- Closes and opens a bench vise. The user turns it by a sliding cross handle, 12 mm thick with 17 mm knobs.
- Distances run rearwards from the shoulder that pushes the moving jaw.
- Shoulder: bears on a greased washer, 26 x 19 x 1.5 mm, in a recess 27 mm across and 3.5 mm deep. A bead on the jaw stands 5.5 mm proud of the recess's rim, beside the handle.
- Jaw wall: 18.5 mm hole.
- A spring and washer on the shank end at 40 mm; a 3.2 mm split pin holds them.
- Nut: Tr18 x 4 right hand, 40 mm long. Its front face is at 97 mm with the jaws shut and at 247 mm fully open, where at least 20 mm of screw must be inside.
- The jaw's cover ends at 279 mm.
- Load: 8.8 kN of pull, 22.7 N m at the handle.
- 5,000 a year.

Nut and cover set the length: 274 mm from the shoulder puts 27 mm into the nut at full opening and stays 5 mm under the cover. The thread begins at 98 mm, just where the nut's face stands when the jaws meet, and runs to the tip. In front of it a groove 13.3 mm across lets the threading tool run out. This is the weakest section: 8,800 N over 139 mm² is 63 MPa of tension. The twist adds at most 22,700 N mm over 462 mm³, or 49 MPa of shear, if the washer's friction takes none of it. Together that is √(63² + 3 × 49²) = 106 MPa, still easy for C45, which yields above 300 MPa.

The head is 26 mm across, matching the washer, and 31 mm long. Its 12.5 mm cross hole lies 20 mm from the shoulder, so the knobs pass the bead with 4 mm to spare. Turning the whole screw from 26 mm bar would waste nearly half of it on the shank alone, so the shank is reduced and the head upset.

The thread is then cut on the lathe, the handle and pin holes are drilled, and zinc keeps off rust. A 2.5 mm chamfer leads the tip into the nut.

The model, in CadQuery:

```python
"""Lead screw."""

from math import radians, tan
import cadquery as cq

THRUST_DEPTH = 2
NOSE_WALL = 17
HEAD_D, HEAD_L, HANDLE_AT, HANDLE_HOLE = 26, 31, 20, 12.5
SCREW_D = 18
LEAD = 4
ROOT_D = 13.5
ROOT_FLAT = 1.4
FLANK = 15
SCREW_L, THREAD_L, RELIEF_L, RELIEF_D, TIP_CHAMFER = 274, 176, 6, 13.3, 2.5
SPRING_L = 22
WASHER_T = 3
PIN_HOLE = 3.2
PIN_D = 2.9
SPRING_AT = NOSE_WALL - THRUST_DEPTH
PIN_AT = SPRING_AT + SPRING_L + WASHER_T + PIN_D / 2
THREAD_START = SCREW_L - THREAD_L


def thread_grooves(root_d, crest_d, start, length):
    """Turns of a right-hand trapezoidal groove about z; it crosses +x at start."""
    over = 0.2 if crest_d > root_d else -0.2
    root, mouth = root_d / 2, crest_d / 2 + over
    half = ROOT_FLAT / 2 + abs(mouth - root) * tan(radians(FLANK))
    turn = (
        cq.Workplane("XZ")
        .polyline([(root, -ROOT_FLAT / 2), (mouth, -half), (mouth, half), (root, ROOT_FLAT / 2)])
        .close()
        .sweep(cq.Wire.makeHelix(LEAD, LEAD, root), isFrenet=True)
        .val()
    )
    return [turn.moved(cq.Location((0, 0, start + k * LEAD))) for k in range(-1, round(length / LEAD) + 1)]


def lead_screw_outline():
    """Radius and height of the headed screw; z = 0 is the shoulder that pushes the jaw."""
    head, shank = HEAD_D / 2, SCREW_D / 2
    return [
        (0, -HEAD_L), (head - 1, -HEAD_L), (head, 1 - HEAD_L), (head, -0.5), (head - 0.5, 0),
        (shank + 0.2, 0), (shank, 0.2),
        *relief_outline(),
        (shank, SCREW_L - TIP_CHAMFER), (shank - TIP_CHAMFER, SCREW_L), (0, SCREW_L),
    ]


def relief_outline():
    """The groove in which the thread runs out."""
    crest, floor = SCREW_D / 2, RELIEF_D / 2
    return [(crest, THREAD_START - RELIEF_L - LEAD), (floor, THREAD_START - RELIEF_L), (floor, THREAD_START), (crest, THREAD_START + LEAD)]


screw = cq.Workplane("XZ").polyline(lead_screw_outline()).close().revolve(360, (0, 0, 0), (0, 1, 0))
screw = cq.Workplane(obj=screw.val().cut(*thread_grooves(ROOT_D, SCREW_D, THREAD_START, THREAD_L)))

handle_hole = cq.Workplane("YZ", origin=(0, 0, -HANDLE_AT)).circle(HANDLE_HOLE / 2).extrude(HEAD_D, both=True)
pin_hole = cq.Workplane("XZ", origin=(0, 0, PIN_AT)).circle(PIN_HOLE / 2).extrude(HEAD_D / 2, both=True)

result = screw.cut(handle_hole).cut(pin_hole)
```
